- Joins a folding arm to a drone's two plates and spaces them; 480 a year.
- Datum: centre of the hinge face; x outward, y anticlockwise, z up. Plates at z = ±25.5.
- M3 plate bolts at (-30, ±22), (-5, 22). Spare 3.4 mm holes in the lower plate, 1.5 mm thick: (-33, -12), (-3, 10).
- Pivot, vertical at (0, -20.5): bush 4.94 mm across, with a 7.94 mm head below z = -18.6. The arm's knuckle, radius 6, and a 1.5 mm friction plate at each end fill z = -18.6 to 19. The friction plates' tails, 5 mm wide, reach 12 mm inward and must not turn. Seen from above, the arm folds 124° clockwise, until a ledge on its knuckle meets the block's side at y = -26.5, x = -9 to -6.5.
- Lock: M4 screw along x at y = 29, z = 0, its tip at x = -11, and a 7 x 3.2 mm nut that must stay in when the screw is out. The screw's 7 mm clip reaches x = -2.1.
- A 24.2 mm spigot enters 2 mm at the centre; leads pass through to a 34 x 44 mm window behind.
- Load: 29.4 N up, 253 mm out.

Thrust bends the joint with 7.4 N m, pressing the face's top edge and pulling its foot. So the block is hollow for the leads, with walls of 1.2 to 1.4 mm, but has a solid shelf behind the top edge and a chord along the lower lug's side.

PA12 powder printing makes this hollow, its fork and its cross slots in one piece without slides. Both lugs, 6.5 mm thick, are reamed in line afterwards. Slots behind them hold the friction plates' tails.

The lock nut lies 6 mm behind the face, so the screw draws the boss against the arm. It is pressed in from below past two 0.4 mm barbs, which keep it there. A funnel leads the screw in and clears its clip.

The mouth is 25 mm wide, and its outer edge has a 1 mm radius, kind to moving leads. Two pegs fit the lower plate's spare holes and place the block before its bolts go in.

CAD program (build123d, mm):

```python
"""Hinge block."""

from math import atan2, copysign, degrees, radians, tan
from build123d import *

PLATE_T = 1.5
BAY_H = 51                          # between the plates
M3_CLOSE, M3_CLEAR, M4_CLEAR = 3.2, 3.4, 4.5   # ISO 273, fine and medium
M4_NUT_AF, M4_NUT_H = 7, 3.2        # ISO 4032
NUT_PLAY, NUT_GRIP = 0.2, 0.08      # a nut in its trap, and across its flats in a slot
PLAY = 0.3                          # between printed faces that pass each other
BLOCK_L, BLOCK_HALF, BLOCK_CORNER_R = 36, 26.5, 3
BLOCK_WALL, BLOCK_FACE_T = 1.2, 1.4
PIVOT = (0, -20.5)
BLOCK_BOLTS = ((-30, -22), (-30, 22), (-5, 22))
POST_R = 3                          # round each bolt
BLOCK_PEGS, PEG_H, PEG_PAD_D, PEG_PAD_H = ((-33, -12), (-3, 10)), 1.3, 5, 2   # locate it on the bottom plate
KNUCKLE_R = 6
KNUCKLE_ROOM = KNUCKLE_R + 0.5
FORK_H = 38                         # between the lugs
LUG_ROOT, LUG_ROOT_H = (15, 9), 10  # behind each lug, round the tail of its friction plate
SHELF, CHORD = (10, 2.5), (5, 5)     # under thrust the flange pushes on a shelf at the top, and the lower lug pulls on a chord
RECESS_X, RECESS_DEPTH, RIB_W = -27, 1.5, 2
RIBBED_RECESS_L, PLAIN_RECESS_L = 18, 24
MOUTH_D, MOUTH_R = 25, 1            # takes the socket's spigot and the motor leads, over round edges
BLOCK_WINDOW = (34, 44)
BUSH_D = 5
BUSH_HEAD_D = 8
BRAKE_T = PLATE_T
BRAKE_TAIL = (12, 5)
BRAKE_LIFT = 0.4
KNUCKLE_TOP = FORK_H / 2 - BRAKE_T
KNUCKLE_BOTTOM = BRAKE_LIFT - KNUCKLE_TOP
LOCK_Y = 29
LOCK_BOSS_D = 13
LOCK_BOSS_L = 12
LOCK_NUT_AT = 6                     # the nut lies this deep behind the hinge face, and draws the boss against the ear
NUT_BARB, NUT_BARB_W, NUT_BARB_RAMP = 0.4, 1.4, 2   # under each flat of the nut: how far it reaches in, its width and its lead-in
CLIP_ROOM_D = 8
CLIP_RECESS, CLIP_CONE = 2.4, 1.2
LOW = (Align.CENTER, Align.CENTER, Align.MIN)
HIGH = (Align.CENTER, Align.CENTER, Align.MAX)


def sharp_corners(face):
    """The corners of an outline at which its edges meet at an angle."""
    edges = face.outer_wire().order_edges()
    kinks = [a @ 1 for a, b in zip(edges, [*edges[1:], edges[0]]) if (a % 1).dot(b % 0) < 0.99]
    return [v for v in face.vertices() if any((p - Vector(v)).length < 0.01 for p in kinks)]


def nut_slot(across, height, reach):
    """Room for a nut that stands on z = 0 and is pressed in sideways, from +x."""
    with BuildPart() as slot:
        with BuildSketch():
            RegularPolygon((across - NUT_GRIP) / 2, 6, major_radius=False)
            Rectangle(reach, across - NUT_GRIP, align=(Align.MIN, Align.CENTER))
        extrude(amount=height + NUT_PLAY)
    return slot.part


def block_room():
    """The hollow of a hinge block, open to both plates"""
    with BuildPart() as room:
        with BuildSketch() as plan:
            with Locations((-BLOCK_FACE_T, 0)):
                Rectangle(BLOCK_L - BLOCK_FACE_T - BLOCK_WALL, 2 * (BLOCK_HALF - RECESS_DEPTH - BLOCK_WALL), align=(Align.MAX, Align.CENTER))
            for x, y in BLOCK_BOLTS:   # a post in each corner but the pivot's
                with Locations((x + copysign(POST_R, x + BLOCK_L / 2), y + copysign(POST_R, y))):
                    RectangleRounded(4 * POST_R, 4 * POST_R, POST_R, mode=Mode.SUBTRACT)
            with Locations((KNUCKLE_ROOM, PIVOT[1] - KNUCKLE_ROOM)):   # the wall round the knuckle
                RectangleRounded(2 * (2 * KNUCKLE_ROOM + BLOCK_WALL), 2 * (2 * KNUCKLE_ROOM + BLOCK_WALL), KNUCKLE_ROOM + BLOCK_WALL, mode=Mode.SUBTRACT)
            fillet(sharp_corners(plan.face()), MOUTH_R)
        extrude(amount=BAY_H / 2, both=True)
        for way in (1, -1):
            with BuildSketch(Plane.XY.offset(way * BAY_H / 2)):
                with Locations((0, PIVOT[1] - LUG_ROOT[1] / 2)):
                    RectangleRounded(2 * LUG_ROOT[0], 2 * LUG_ROOT[1], BLOCK_CORNER_R)
            extrude(amount=-way * LUG_ROOT_H, mode=Mode.SUBTRACT)
        with Locations((0, 0, BAY_H / 2)):
            Box(SHELF[0], 2 * BLOCK_HALF, SHELF[1], align=(Align.MAX, Align.CENTER, Align.MAX), mode=Mode.SUBTRACT)
        with Locations((0, -BLOCK_HALF + RECESS_DEPTH, -BAY_H / 2)):
            Box(BLOCK_L, *CHORD, align=(Align.MAX, Align.MIN, Align.MIN), mode=Mode.SUBTRACT)
    return room.part


LOCK_NUT = Location(Plane((-LOCK_NUT_AT, LOCK_Y, 0), (0, 0, -1), (-1, 0, 0)))

room, slot = block_room(), nut_slot(M4_NUT_AF, M4_NUT_H, LOCK_BOSS_D)
with BuildPart() as block:
    with BuildSketch() as plan:
        Rectangle(BLOCK_L, 2 * BLOCK_HALF, align=(Align.MAX, Align.CENTER))
        fillet(plan.vertices().group_by(Axis.X)[0], BLOCK_CORNER_R)
        with Locations(PIVOT):
            Circle(KNUCKLE_R)
    extrude(amount=BAY_H / 2, both=True)
    add(room, mode=Mode.SUBTRACT)
    # Lead way
    with Locations(Plane.YZ):
        Hole(MOUTH_D / 2, BLOCK_FACE_T)
    fillet([e for e in block.edges().filter_by(GeomType.CIRCLE) if abs(e.radius - MOUTH_D / 2) < 0.01 and e.arc_center.X > -0.01], MOUTH_R)
    with BuildSketch(Plane.YZ.offset(-BLOCK_L)):
        RectangleRounded(*BLOCK_WINDOW, 6)
    extrude(amount=BLOCK_WALL, mode=Mode.SUBTRACT)
    # Fork for the socket's knuckle, and slots for the tails of the friction plates
    with BuildSketch():
        with Locations(PIVOT):
            Circle(KNUCKLE_ROOM)
            Rectangle(2 * KNUCKLE_ROOM, 2 * KNUCKLE_R, align=(Align.CENTER, Align.MAX))
    extrude(amount=FORK_H / 2, both=True, mode=Mode.SUBTRACT)
    for low, high in ((KNUCKLE_TOP - NUT_PLAY, FORK_H / 2), (-FORK_H / 2, KNUCKLE_BOTTOM + PLAY)):
        with Locations((*PIVOT, low)):
            Box(BRAKE_TAIL[0] + NUT_PLAY, BRAKE_TAIL[1] + NUT_PLAY, high - low, align=(Align.MAX, Align.CENTER, Align.MIN), mode=Mode.SUBTRACT)
    # Side recesses, the hinge side with crossed ribs
    with BuildSketch(Plane.XZ.offset(BLOCK_HALF)):
        with Locations((RECESS_X + RIBBED_RECESS_L / 2, 0)):
            Rectangle(RIBBED_RECESS_L, FORK_H)
            for way in (1, -1):
                Rectangle(BAY_H, RIB_W, rotation=way * degrees(atan2(FORK_H, RIBBED_RECESS_L)), mode=Mode.SUBTRACT)
    extrude(amount=-RECESS_DEPTH, mode=Mode.SUBTRACT)
    with Locations((RECESS_X, BLOCK_HALF, 0)):
        Box(PLAIN_RECESS_L, 2 * RECESS_DEPTH, FORK_H, align=(Align.MIN, Align.CENTER, Align.CENTER), mode=Mode.SUBTRACT)
    # Lock boss: round outside, on a square foot
    foot = LOCK_Y - BLOCK_HALF + RECESS_DEPTH
    with BuildSketch(Plane.YZ):
        with Locations((LOCK_Y, 0)):
            Circle(LOCK_BOSS_D / 2)
            Rectangle(foot, LOCK_BOSS_D, align=(Align.MAX, Align.CENTER))
    extrude(amount=-LOCK_BOSS_L)
    # A funnel leads the screw to its nut, which is pressed in from below
    with BuildSketch(Plane.XY):
        with Locations((0, LOCK_Y)):
            Polygon((0, 0), (0, CLIP_ROOM_D / 2), (-CLIP_RECESS, CLIP_ROOM_D / 2), (-CLIP_RECESS - CLIP_CONE, M4_CLEAR / 2),
                    (-LOCK_BOSS_L, M4_CLEAR / 2), (-LOCK_BOSS_L, 0), align=None)
    revolve(axis=Axis((0, LOCK_Y, 0), (1, 0, 0)), mode=Mode.SUBTRACT)
    with Locations(LOCK_NUT):
        add(slot, mode=Mode.SUBTRACT)
    # The nut is pressed past two crush barbs, which spring back under it and keep it in when the screw is out
    with BuildSketch(Plane(LOCK_NUT).offset(M4_NUT_H / 2)):
        flat, slope = M4_NUT_AF / 2, tan(radians(30))
        root, crest = flat * slope + NUT_PLAY, (flat + NUT_BARB) * slope + NUT_PLAY
        Polygon((root, flat), (crest, flat - NUT_BARB), (crest + NUT_BARB_RAMP, flat), align=None)
        mirror(about=Plane.XZ)
    extrude(amount=NUT_BARB_W / 2, both=True)
    # Bolt holes and pivot
    with Locations(*BLOCK_BOLTS):
        Hole(M3_CLEAR / 2)
    with Locations((*PIVOT, -BAY_H / 2)):
        Cylinder(BUSH_D / 2, BAY_H, align=LOW, mode=Mode.SUBTRACT)
        Cylinder(BUSH_HEAD_D / 2, (BAY_H - FORK_H) / 2, align=LOW, mode=Mode.SUBTRACT)
    with Locations((*PIVOT, FORK_H / 2)):
        Cone(BUSH_D / 2 + PLAY, BUSH_D / 2, PLAY, align=LOW, mode=Mode.SUBTRACT)
    # Pegs
    with Locations(*[(x, y, -BAY_H / 2) for x, y in BLOCK_PEGS]):
        Cylinder(PEG_PAD_D / 2, PEG_PAD_H, align=LOW)
        Cylinder(M3_CLOSE / 2, PEG_H, align=HIGH)
    chamfer(block.edges().group_by(Axis.Z)[0], PLAY)

result = block.part
```
